The wall between a wearer's thigh and the drives of a walking exoskeleton, shortest size. Heights are from the knee axis, widths from the centre line.

- Frame, M4 threads: ±15 at 101 and 135; ±12 at 343; ±33.5 at 376.
- Covers, M4 threads: ±36 at 117; ±46.5 at 350; on one edge only, 44.5 at 278 and 302.
- Covers' outline to be closed: 84 to 424 high and 106 wide, with 6 mm radii at the two lower corners and collars 110.6 wide at 131 to 159 and 312 to 337; above that it tapers in a curve to 26.
- Hip shaft, 20 mm, passes at 376. A 6 mm pin circles it at 23 mm radius, 69° either side of straight down, and must not touch.
- Thigh band: M4 screws at ±34, height 168. It pulls 197 N fore and aft, 54 mm off the plate: 10.6 Nm of twist.
- Sweat and cleaning; 120 a year, turned over for the other leg.

The twist from the band sets the material. At the two nuts it becomes 10.6 Nm / 68 mm = 156 N, pushing on one and pulling on the other, 33 mm above the nearest frame screws. If some 40 mm of width helps, a 2 mm plate sees 156 × 33 × 6 / (40 × 4), about 190 MPa. That is the yield of 5052, so the plate is 7075-T6, with more than twice that.

It is laser-cut flat, and paint protects it from sweat. The outline steps out under the collars and follows the tapering top, so the covers are closed all round. The two lower corners have the cover's 6 mm radius, as square ones would stand 2.5 mm past it, beside the wearer's leg. The laser leaves the rim sharp, so before painting it is broken by 0.3 mm on both faces, which also helps the paint to hold there.

The band's holes are 5.4 mm, for press-in nuts, since 2 mm gives an M4 thread too little hold. The nuts must be of the hardened kind, as 7075-T6 is too hard for ordinary ones to seat in. The shaft has a 22 mm hole. The pin runs in an arc slot 7.4 mm wide, so it never bears on this thin edge.

CAD program (build123d, mm):

```python
"""Thigh plate."""

from build123d import *

LEFT = 1
THIGH_SIZES = (376, 406, 436, 466)  # hip axis to knee axis, built to the wearer's measure; the sizes differ in rails, ducts, thigh plates, liners and channels
HIP_Z = THIGH_SIZES[0]
HIP_RANGE = (-30, 105)
OVERRUN = 1
PRINT_GAP = 0.3
CLEAR = {3: 3.4, 4: 4.5, 5: 5.5, 6: 6.6}
CLINCH_HOLE = {4: 5.4, 5: 6.4}
SHEET = 2
WALL = 2
THIGH_HALF = 53
THIGH_LOW = 84
THIGH_TOP = HIP_Z + 48
DOME_H = 47
DOME_EDGE = 6
COLLAR_H = 28
COLLAR = WALL + PRINT_GAP
HIP_CAP_LOW = HIP_Z - 64
from_hip = lambda *rows: [(HIP_Z + z, *rest) for z, *rest in rows]  # z, half width, outer face, corner
HIP_CAP_ROWS = from_hip((-39, 54.3, 48.3, 10), (-20, 53.7, 47.7, 12), (0, 50, 45, 15), (20, 43, 38, 16), (36, 32, 28, 15), (45, 21, 16, 11), (THIGH_TOP - HIP_Z, 13, 7, 7))
BOSS_END = 33
BOSS_SIDE = 17
HIP_BOSS = (46.5, HIP_Z - 26)
HIP_GLAND = (17, HIP_Z - 86)
GLAND_PANEL_SCREWS = [(THIGH_HALF - 8.5, z) for z in (-12, 12)]
OUT_SHOULDER = 3
PINION_Z = (19, 28)
SPUR_FACE = 15
CAVITY_D = 56
KNEE_FACE = 140
BLOCK_TOP = KNEE_FACE - 10
BLOCK_SCREWS = [(s * 15, z) for s in (-1, 1) for z in (101, (BLOCK_TOP + KNEE_FACE) / 2)]
HIP_FACE = -(PINION_Z[0] + SPUR_FACE + OUT_SHOULDER)
HIP_WALL = 8
POST_Y = 39
POST_MID = (CAVITY_D / 2 + POST_Y) / 2
HIP_CASE_SCREWS = [(s * y, z) for s in (-1, 1) for y, z in ((POST_MID, 0), (12, HIP_FACE + HIP_WALL / 2))]
STOP_R = 23
STOP_SLOT = 6.4
STOP_HALF = (HIP_RANGE[1] - HIP_RANGE[0]) / 2 + OVERRUN
THIGH_BAND_Z = 168
LONG_KEEPER = 68
STOP_PATH = CenterArc((0, 0), STOP_R, -90 - STOP_HALF, 2 * STOP_HALF)


def pierce(points, d):
    with Locations(*points):
        Circle(d / 2, mode=Mode.SUBTRACT)


pair = lambda y, z: [(-y, z), (y, z)]
THIGH_CAP_SCREWS = pair(THIGH_HALF - BOSS_SIDE, THIGH_LOW + BOSS_END) + pair(*HIP_BOSS)
THIGH_FRAME_SCREWS = BLOCK_SCREWS + [(y, z + HIP_Z) for y, z in HIP_CASE_SCREWS]
gland_panel_screws = lambda side: [(-side * y, HIP_GLAND[1] + z) for y, z in GLAND_PANEL_SCREWS]

collar = THIGH_HALF + COLLAR
side = [(0, THIGH_LOW), (THIGH_HALF, THIGH_LOW), (THIGH_HALF, THIGH_LOW + DOME_H), (collar, THIGH_LOW + DOME_H), (collar, THIGH_LOW + DOME_H + COLLAR_H),
        (THIGH_HALF, THIGH_LOW + DOME_H + COLLAR_H), (THIGH_HALF, HIP_CAP_LOW), (collar, HIP_CAP_LOW), (collar, HIP_CAP_ROWS[0][0]), HIP_CAP_ROWS[0][1::-1]]
with BuildPart() as plate:
    with BuildSketch():
        with BuildLine():
            Polyline(*side)
            Spline(*((half, z) for z, half, *_ in HIP_CAP_ROWS))
            Line((HIP_CAP_ROWS[-1][1], THIGH_TOP), (0, THIGH_TOP))
            mirror(about=Plane.YZ)
        make_face()
        pierce(THIGH_CAP_SCREWS + THIGH_FRAME_SCREWS + gland_panel_screws(LEFT), CLEAR[4])
        pierce(pair(LONG_KEEPER / 2, THIGH_BAND_Z), CLINCH_HOLE[4])
        pierce([(0, HIP_Z)], 22)
        SlotArc(STOP_PATH.moved(Pos(0, HIP_Z)), STOP_SLOT + 1, mode=Mode.SUBTRACT)
    extrude(amount=SHEET)  # the outline is for the laser; after the cut its rim is broken by 0.3 on both faces
    fillet(plate.edges().filter_by(Axis.Z).group_by(Axis.Y)[0], DOME_EDGE)  # the lower corners, as on the cover

result = plate.part
```
